Design the soft lining for the top tray of a jewellery box, which holds about 1 kg of loose jewellery and has card dividers glued onto it. With x from mid-width, y from the front of the sides and z from the table, the tray's floor board is at z 96.5, the covered side walls' faces are at x ±153 with tops at z 132, and the covered front rail's inner face is at y 15 with its rounded top at z 130.5. The back wall already carries the lid's fabric hinge ply, which comes down to the floor with its face at y 186. The lid's stay ribbon, 6 mm wide, is already glued and stapled to the left wall: it slants forward from the wall's top at y 92 nearly down to the floor. At the top it stands 0.3 mm in from x -153; from about z 115 down it lies on the bare board, 0.2 mm behind that face, and only its staple stands 0.45 mm in. It has to go in from above, after the box is glued up; 10,000 a year.

Going in from above, into a finished box, the lining should be one piece that finds its own place. I use backed suede fabric, 1 mm thick, which holds a fold where a thin cloth would flop. It is die-cut flat and folded up at three edges with a 1 mm inside radius.

The floor is 304 x 170 mm inside the folds and fills the tray from wall to wall. On the left, the soft side bends over the ribbon and its staple, and hides them. The sides stand 32.5 mm above it, to 2 mm below the wall tops. The front stands 31.5 mm, which ends 1.5 mm below the top of the rail.

There is no rear upstand, because the hinge's fabric already lines that wall and a second layer would only take room. Corners are cut to meet with 0.1 mm on each side, so the raw edges sit in the corners.

The part in CadQuery (millimetres):

```python
"""Tray lining. The origin is the middle of its floor's top face, which lies at x 0, y 101, z 97.5 in the box."""

import cadquery as cq

SKIN, LINER, FELT = 0.5, 1, 2  # skived bonded leather and suede fabric; backed lining; underside
WALL = 6
THIN = 4
FLOOR = 3
TURN = 10
MITRE = 0.1
LAP = 25
WIDTH, DEPTH, HEIGHT = 320, 193, 132
PITCH = 42
RAIL_TOP = 130
STEP = 1
OUTER = WIDTH / 2 - SKIN
INNER = OUTER - WALL
CLEAR = INNER - SKIN
REAR = DEPTH - SKIN
FOOT = FELT + SKIN
BACK_Y = REAR - WALL
BASE_TOP = FOOT + WALL
RAIL_Y, RAIL_Z = SKIN + TURN, BASE_TOP + 2 * PITCH + 2 * SKIN
TRAY_Z, TRAY_FRONT, TRAY_REAR = RAIL_Z + FLOOR + LINER, RAIL_Y + THIN + SKIN + LINER, BACK_Y - SKIN
TRAY_H = RAIL_TOP - TRAY_Z

length, width = 2 * (CLEAR - LINER), TRAY_REAR - TRAY_FRONT
radius, thick = LINER, LINER


def mitre(beside):
    """Seen from above: how far an edge is cut back at its corner with another, by the distance in from the upstand's inner face."""
    if not beside:
        return [(-2 * thick, 0), (LAP, 0)]
    return [(-2 * thick, MITRE), (0, MITRE), (radius / 3, radius / 3 + MITRE),
            (radius, radius + MITRE), (LAP, radius + MITRE)]


def flange(half, reach, up, beside):
    """A folded edge, as if it were the front one."""
    band = (
        cq.Workplane("YZ")
        .moveTo(radius + thick - reach, -thick)
        .lineTo(radius - reach, -thick)
        .tangentArcPoint((-radius - thick, radius + thick))
        .lineTo(-reach - thick, up)
        .lineTo(-reach, up)
        .lineTo(-reach, radius)
        .tangentArcPoint((radius, -radius))
        .lineTo(radius + thick - reach, 0)
        .close()
        .extrude(half + thick, both=True)
    )
    left, right = ([(side * (half - cut), y - reach) for y, cut in mitre(other)]
                   for side, other in zip((-1, 1), beside))
    plan = cq.Workplane("XY").polyline(right + left[::-1]).close().extrude(HEIGHT, both=True)
    return band.intersect(plan)


front = flange(length / 2, width / 2, TRAY_H - STEP, (True, True))
right = flange(width / 2, length / 2, TRAY_H, (True, False)).rotate((0, 0, 0), (0, 0, 1), 90)
left = right.mirror("YZ")

result = (
    cq.Workplane("XY")
    .box(length - 2 * radius, width - radius, thick, centered=(True, True, False))
    .translate((0, radius / 2, -thick))
    .union(front)
    .union(right)
    .union(left)
)
```
